One part must close the front of a toy's leg and arm mechanism, keeping the moving links on their shafts. Zero is the gearbox's face, midway between the cranks and level with them. Two 2.5 mm crankshafts turn at 17.05 mm to each side at 100 rpm and end 10.8 mm ahead, with a 0.25 mm chamfer; the eccentrics on them end at 8.25 mm. Fixed 2.5 mm hip pins, 26.5 mm above the crankshafts, end at 11.1 mm. A nylon push rod 10.4 mm wide slides up and down above each crank, between 5.2 and 8.2 mm ahead, and needs side guidance. From about 28 mm up, the arms' levers swing past the rods' front, 20.6 mm and more to each side and up to 10 mm ahead. Posts for 2.3 mm tapping screws end at 8.5 mm: one 1.4 mm up on the centre line, two 28.5 mm up and 5.5 mm to each side. A pull on a foot puts about 30 N on a crankshaft's end and at most about 24 N on a hip pin's. Yearly quantity: 200,000.

Four shaft ends, two rods and three screws all lie near one plane, so a single moulded plate can serve them all. I choose acetal, which can bear the steel shafts directly and slides well against the nylon rods.

The plate is 1.4 mm thick. That is too short for a bearing, so bosses on the front lengthen each 2.7 mm crankshaft hole to 2.3 mm. The lead-in at the back and the chamfer on the shaft's end leave 1.8 mm of that to bear: 30 N on 2.5 by 1.8 mm is about 7 MPa.

The hip pins enter blind bosses, 2.8 mm deep with 0.2 mm left at the end. The pins are thus held at their free ends and cannot work out forward.

On the back, a pair of ribs for each rod stands 3 mm high and 2.2 mm thick, with 0.15 mm on each side of the rod. The plate's back clears the eccentrics by 0.25 mm.

The outline narrows above the rods' guides to 20.15 mm on each side, which clears the arms' levers by 0.45 mm, and the middle, where nothing bears, has a 16 by 14 mm window.

The model, in OpenSCAD:

```openscad
/*
Retaining plate. Keeps legs and rods on their pins, guides the rods and bears the crankshafts' ends.

x runs across, y up and z ahead; the brief's zero lies at y = 70, z = 2.7.
*/

$fn = 96;

FINE_DRAFT = 0.6;
PLAY = 0.1;
SCREW_HOLE_D = 2.5;
HIP_X = 17.05;
HIP_H = 96.5;
CRANK_H = 70;
HUB_D = 5;
RUNNING = 0.2;
SHAFT_D = 2.5;
SHAFT_END = -10.7;
CRANKSHAFT_L = 24.2;
HIP_PIN_L = 14;
HIP_PIN_END = -0.2;
PLATE_SCREWS = [[0, 71.4], [-5.5, 98.5], [5.5, 98.5]];
PLATE_Z = 11.2;
PLATE_T = 1.4;
CAM_Z = 7.7;
ROD_Z = CAM_Z + 0.2;
ROD_W = 10.4;
GUIDE_T = 2.2;
eps = 0.01;

function unit(v) = v / norm(v);

// The points of an arc that rounds the corner at here
function rounded(before, here, after, radius, steps = 24) =
    let (
        come = unit(here - before),
        go = unit(after - here),
        turn = atan2(cross(come, go), come * go),
        way = sign(turn),
        heading = atan2(come.y, come.x),
        start = here - come * radius * abs(tan(turn / 2)),
        centre = start + way * radius * [-come.y, come.x]
    )
    [for (i = [0 : steps])
        let (a = heading + turn * i / steps)
        centre + way * radius * [sin(a), -cos(a)]];

// A face through corners [x, y, radius], which are its right half
module outline(half) {
    last = len(half) - 1;
    corners = concat(half, [for (k = [last : -1 : 0]) [-half[k][0], half[k][1], half[k][2]]]);
    points = [for (c = corners) [c[0], c[1]]];
    n = len(points);
    polygon([for (k = [0 : n - 1])
        each rounded(points[(k + n - 1) % n], points[k], points[(k + 1) % n], corners[k][2])]);
}

module rectangle(x0, x1, y0, y1, radius) {
    translate([x0 + radius, y0 + radius])
        offset(r = radius)
            square([x1 - x0 - 2 * radius, y1 - y0 - 2 * radius]);
}

// A boss along z: d across at its tip, growing by the draft toward its root below
module post(x, y, d, tip, root, draft = FINE_DRAFT) {
    length = tip - root;
    translate([x, y, root])
        cylinder(h = length, r1 = d / 2 + length * tan(draft), r2 = d / 2);
}

// A straight hole up along z with a lead-in at its mouth
module bore(x, y, d, mouth, end, lead = 0.3) {
    translate([x, y, 0])
        rotate_extrude()
            polygon([
                [0, mouth - 0.5],
                [d / 2 + lead, mouth - 0.5],
                [d / 2 + lead, mouth],
                [d / 2, mouth + lead],
                [d / 2, end],
                [0, end]
            ]);
}

module both() {
    children();
    mirror([1, 0, 0]) children();
}

module plate() {
    edge = HIP_X + ROD_W / 2 + GUIDE_T + 0.4;
    pin_end = HIP_PIN_END + HIP_PIN_L + 0.2;

    difference() {
        union() {
            translate([0, 0, PLATE_Z])
                linear_extrude(PLATE_T)
                    difference() {
                        outline([
                            [edge, CRANK_H - 4.5, 4],
                            [edge, 88, 2],
                            [HIP_X + 3.1, 93, 2],
                            [HIP_X + 3.1, HIP_H + 5.5, 3]
                        ]);
                        rectangle(-8, 8, 78, 92, 3);
                    }

            // Rod guides, rooted in the plate
            both()
                for (x = [HIP_X + ROD_W / 2 + 0.15, HIP_X - ROD_W / 2 - 0.15 - GUIDE_T])
                    translate([0, 0, ROD_Z + 0.3])
                        linear_extrude(PLATE_Z + 0.5 - ROD_Z - 0.3)
                            rectangle(x, x + GUIDE_T, 80, 86.5, 0.5);

            both() post(HIP_X, CRANK_H, HUB_D + 0.4, SHAFT_END + CRANKSHAFT_L, PLATE_Z + 0.5);

            // Blind bosses shut in the hip pins
            both() post(HIP_X, HIP_H, 5, pin_end + 1.2, PLATE_Z + 0.5);
        }

        both() bore(HIP_X, HIP_H, SHAFT_D + PLAY, PLATE_Z, pin_end, 0.25);

        for (p = PLATE_SCREWS)
            bore(p.x, p.y, SCREW_HOLE_D, PLATE_Z, PLATE_Z + 3, 0.25);
        both() bore(HIP_X, CRANK_H, SHAFT_D + RUNNING, PLATE_Z, PLATE_Z + 3, 0.25);
    }
}

plate();
```
